This wall closes the rear of a rover's sheet-metal body, 344 mm wide inside with 4 mm bend radii at the floor, and carries its outside connections. Taking x from the centre line, seen from behind, and heights from the ground, the floor's top is at 98 and the lid's underside at about 200. Plugs must reach sockets behind: three of 16 x 8 mm at x = 59, 77 and 95, height 140.5, and one of 16 x 12 at x = 97, height 155.5. Two inner walls, 3 mm thick with their tops at 158, meet it at x = ±135, each with a 16 mm tab at height 127. The lid's lip is held by M3 screws at x = 0 and ±152, height 192. Find room for an M32 cable gland with a 41 mm nut, an M12 toggle switch with a 29 x 19 mm body, and two 1/4-36 aerial sockets 24 mm apart. Ten a year, for damp, dusty houses.

A flat plate does all of this, so I cut it by laser from 3 mm 5052, the sheet of the body that it is welded to. It is 343.4 mm wide, which leaves 0.3 mm a side for fitting up, and ends at 198 mm, just under the lid. Its lower corners have a 4.5 mm radius to clear the body's bends.

One cut-out of 64 x 29 mm takes all four plugs with at least 1.5 mm round them. Left bare, it would let in too much dust for these houses: even with all four plugs in, over 1200 mm² is open. So a sheet of 3 mm closed-cell EPDM foam, 84 x 49 mm, is glued over it from outside after welding, and has 10 mm all round to stick by. It has a 60 mm slit at 140.5 and another at 155.5 mm, so that the plugs still pull out by hand. The slits gape a little beside the leads, so the foam keeps out most of the dust, but not all.

The other fittings go to the left, away from the plugs. The gland at x = −72 and the switch at −20 leave about 14 mm between nut and switch body. The aerials sit at 166 mm, so their sockets pass above the inner wall. Slots of 16.3 x 3.3 mm take the wall tabs. I cut no spare holes: even one of 3.5 mm, with no fitting in it, would only let in dust and damp.

CAD program (FreeCAD, mm):

```python
"""Rear wall."""

import FreeCAD as App
import Part
from FreeCAD import Vector

TYRE_D = 254
AXLE_Z = TYRE_D / 2
PLATE, PLATE_R = 3, 4  # 5052 sheet and its inside bend radius
TUB_X = 175
TUB_Z = 95
SIDE_IN = TUB_X - PLATE
FLOOR = TUB_Z + PLATE
END_TOP = 198
INNER_X = 135
END_TAB, TAB_PLAY, WELD_GAP = 16, 0.3, 0.3
CUT_OUT, CUT_OUT_AT = (64, 29), (79, 148.5)  # a slit foam sheet, glued on outside, covers it
REAR_GLAND = (-72, 163)
TOGGLE_AT = (-20, 168)
AERIALS = ((-135, 166), (-159, 166))
PANEL_PLAY = 0.2
LID_SCREW_X = (-152, 0, 152)
LID_SCREW_Z = 192
GLAND_D = 32
TOGGLE_D = 12
SMA_D = 6.35
CLINCH = {3: (4.2, 6.3, 1.5), 4: (5.4, 7.9, 2), 5: (6.4, 8.7, 2), 6: (8.7, 11, 4)}  # shank, body, height


def block(x, y, width, height):
    """Box as thick as the plate, centred on (x, y)."""
    return Part.makeBox(width, height, PLATE, Vector(x - width / 2, y - height / 2, 0))


def upright_edges(shape):
    """Edges of a block that run through the plate's thickness."""
    return [e for e in shape.Edges if abs(e.CenterOfMass.z - PLATE / 2) < 1e-6]


def end_wall_outline():
    """Outline, slots for the wall tabs and holes for the lid's M3 clinch nuts, seen from behind."""
    wall = block(0, (FLOOR + END_TOP) / 2, 2 * (SIDE_IN - WELD_GAP), END_TOP - FLOOR)
    wall = wall.makeFillet(PLATE_R + 0.5, [e for e in upright_edges(wall) if abs(e.CenterOfMass.y - FLOOR) < 1e-6])
    cuts = [block(x, AXLE_Z, PLATE + TAB_PLAY, END_TAB + TAB_PLAY) for x in (INNER_X, -INNER_X)]
    cuts += [Part.makeCylinder(CLINCH[3][0] / 2, PLATE, Vector(x, LID_SCREW_Z, 0)) for x in LID_SCREW_X]
    return wall.cut(cuts)


wall = end_wall_outline()
cut_out = block(*CUT_OUT_AT, *CUT_OUT)
cuts = [cut_out.makeFillet(1.5, upright_edges(cut_out))]
for places, d in (([REAR_GLAND], GLAND_D + PANEL_PLAY), ([TOGGLE_AT], TOGGLE_D + PANEL_PLAY), (AERIALS, SMA_D + PANEL_PLAY)):
    for x, y in places:
        cuts.append(Part.makeCylinder(d / 2, PLATE, Vector(x, y, 0)))

result = wall.cut(cuts)
Part.show(result)
```
